This part hangs from a popcorn cabinet's ceiling and holds up the free side of a tipping kettle. Datum: the ceiling's underside and the part's kettle-side face; x points away from the kettle, y to the rear. Two M6 bolts are at x 16 and 48, y 0. A latch hook, 8 mm wide and 16 high, reaches through toward the kettle and bears on an edge 160 mm down, with up to 70 N. The kettle's rising ear must stop 192 mm down. A lid carrier's tongue, 10 mm wide, rests 165.5 mm down at y 23; it is lifted 3 mm and drawn out rearward. The kettle's hot rim swings at 292 mm radius about an axis at x −294, 216 mm down. 1,200 a year.

One bent strip can do all three jobs: catch the hook, stop the kettle and hold the tongue. I use 3 mm 304 stainless, 30 mm wide, laser cut, folded and tumbled.

The top leg is 59 mm long and takes both bolts. The upright leg ends 192 mm down, and its end is the stop. That corner lies 295 mm from the swing's axis, so the rim passes it by 3 mm.

The hook gets a window 18 × 20 mm whose lower edge is 160 mm down. It leaves 6 mm of metal on each side. The worst stress is in the top leg at the nearer bolt, 14.5 mm from the load, where the hole leaves 23.4 mm of width: 70 × 14.5 / 35 mm³ = 29 MPa.

For the tongue, a small ear stands out at the rear edge with a notch 10.5 mm wide. Its sides are 2.5 mm high, so a lift of 3 mm frees the tongue.

The part in OpenSCAD (millimetres):

```openscad
// Hanger strap.

$fn = 96;

T_PLATE = 3;
CLEAR6 = 6.6;
CEILING_Z = 697;
RIM_Z = 531;
LATCH_Z = 492;
EAR_TOP = 13;
// the strap's end stops the kettle going up; the hot rim swings clear of it
STRAP_X = 167;
STRAP_Z = LATCH_Z + EAR_TOP;
STRAP_W = 30;
STRAP_BOLTS = [183, 215];
HOOK_Z = 537;
HOOK_WINDOW = [18, 20];
BAR_Z = RIM_Z + 0.5;
BAR_LIFT = 3;
BAR_PLAY = 0.25;
TONGUE_Y = 23;
TONGUE_W = 10;

t = T_PLATE;
length = STRAP_BOLTS[1] + 11 - STRAP_X;
drop = STRAP_Z - CEILING_Z;
eps = 0.01;

// points on an arc about the centre of the bend
function bend(r, from, to) =
    [for (i = [0 : $fn / 4])
        let (a = from + (to - from) * i / ($fn / 4))
        [2 * t + r * cos(a), -2 * t + r * sin(a)]];

// a strip, bent at its corner
module strip() {
    rotate([90, 0, 0])
        linear_extrude(STRAP_W, center = true)
            polygon(concat(
                [[length, -t], [length, 0]],
                bend(2 * t, 90, 180),
                [[0, drop], [t, drop]],
                bend(t, 180, 90)
            ));
}

// a cradle for the crossbar's tongue
module cradle() {
    rotate([90, 0, 90])
        linear_extrude(t)
            difference() {
                translate([TONGUE_Y, BAR_Z + BAR_LIFT - 0.5 - CEILING_Z - 12 / 2])
                    offset(r = 2) offset(delta = -2)
                        square([TONGUE_W + 12, 12], center = true);
                // notch
                translate([TONGUE_Y, BAR_Z - CEILING_Z + BAR_LIFT / 2])
                    square([TONGUE_W + 2 * BAR_PLAY, BAR_LIFT], center = true);
            }
}

module window() {
    translate([-eps, -HOOK_WINDOW[0] / 2, HOOK_Z - CEILING_Z])
        cube([t + 2 * eps, HOOK_WINDOW[0], HOOK_WINDOW[1]]);
}

module strap() {
    difference() {
        union() {
            strip();
            cradle();
        }
        window();
        for (x = STRAP_BOLTS)
            translate([x - STRAP_X, 0, -t - eps])
                cylinder(d = CLEAR6, h = t + 2 * eps);
    }
}

strap();
```
